A toothed belt pulls a slide that floats on air. This part joins the belt to the slide, in two places on the machine. Datum: the belt's centre line and back face.

1. A jaw 45 mm long and 40 mm wide clamps the belt against the part's flat face. It has four M4 threads at ±13 mm along and across the belt.
2. The slide's seat is parallel to the belt's run and 72 mm from its centre line. Its two M5 fixing points are ±10 mm along the belt and 21 mm from the belt's back.
3. One seat is tapped; the other has plain holes reached only from its far side.
4. The tapped seat reaches 36 mm from the belt's back and is 53 mm long. The other has 50 mm along the belt, between the slide's end and a neighbouring bracket.
5. Pull along the belt is up to 295 N, either way.
6. Belt wander must not push the slide sideways.
7. 300 a year.

The part must be stiff one way and soft the other, which a flat strip does by itself. I bend an L from 4 mm steel, 45 mm wide along the belt. In bending it is (45/4)² = 127 times stiffer along the belt than across it, so belt wander flexes the strip and hardly loads the air film.

Thickness is settled at the foot. A pull of 295 N at 72 mm twists the foot strip with 21.2 N·m. Taken as free torsion, 3 × 21,200 / (45 × 4²) gives 88 MPa, against a shear yield near 136 MPa for S235. In 3 mm sheet it would be 157 MPa.

The foot is 32 mm long and stays on the seat. Its two 6.4 mm holes serve both places: they pass M5 screws into the tapped seat, or take self-clinching M5 nuts where screws come from the far side.

It is laser-cut, bent once and zinc-plated.

The part in CadQuery (millimetres):

```python
"""Belt bracket. Stiff along the belt and yielding across it; the holes in its foot take screws or self-clinching nuts."""

import cadquery as cq

CLEAR = {3: 3.4, 4: 4.5, 5: 5.5, 6: 6.6, 8: 9}
CLINCH_SHANK = 6.4  # self-clinching nut M5
BELT_RISE = 72  # from the seat of the belt bracket to the middle of the belt
JAW_L = 45
JAW_W = 40
JAW_SCREWS = (13, 13)
BELT_STRAP, BRACKET_FOOT, BRACKET_SCREWS = 4, 32, [(-10, 21), (10, 21)]  # thickness, length of the foot, places of its holes

# Section of a bent sheet; the inside radius is one thickness.
bracket = (
    cq.Workplane("YZ")
    .moveTo(0, -JAW_W / 2)
    .lineTo(0, BELT_RISE - 2 * BELT_STRAP)
    .tangentArcPoint((2 * BELT_STRAP, BELT_RISE), relative=False)
    .lineTo(BRACKET_FOOT, BELT_RISE)
    .lineTo(BRACKET_FOOT, BELT_RISE - BELT_STRAP)
    .lineTo(2 * BELT_STRAP, BELT_RISE - BELT_STRAP)
    .tangentArcPoint((BELT_STRAP, BELT_RISE - 2 * BELT_STRAP), relative=False)
    .lineTo(BELT_STRAP, -JAW_W / 2)
    .close()
    .extrude(JAW_L / 2, both=True)
)

bracket = (
    bracket.copyWorkplane(cq.Workplane("XZ"))
    .rarray(2 * JAW_SCREWS[0], 2 * JAW_SCREWS[1], 2, 2)
    .hole(CLEAR[4], BELT_STRAP)
)

bracket = (
    bracket.copyWorkplane(cq.Workplane("XY", origin=(0, 0, BELT_RISE)))
    .pushPoints(BRACKET_SCREWS)
    .hole(CLINCH_SHANK, BELT_STRAP)
)

result = bracket
```
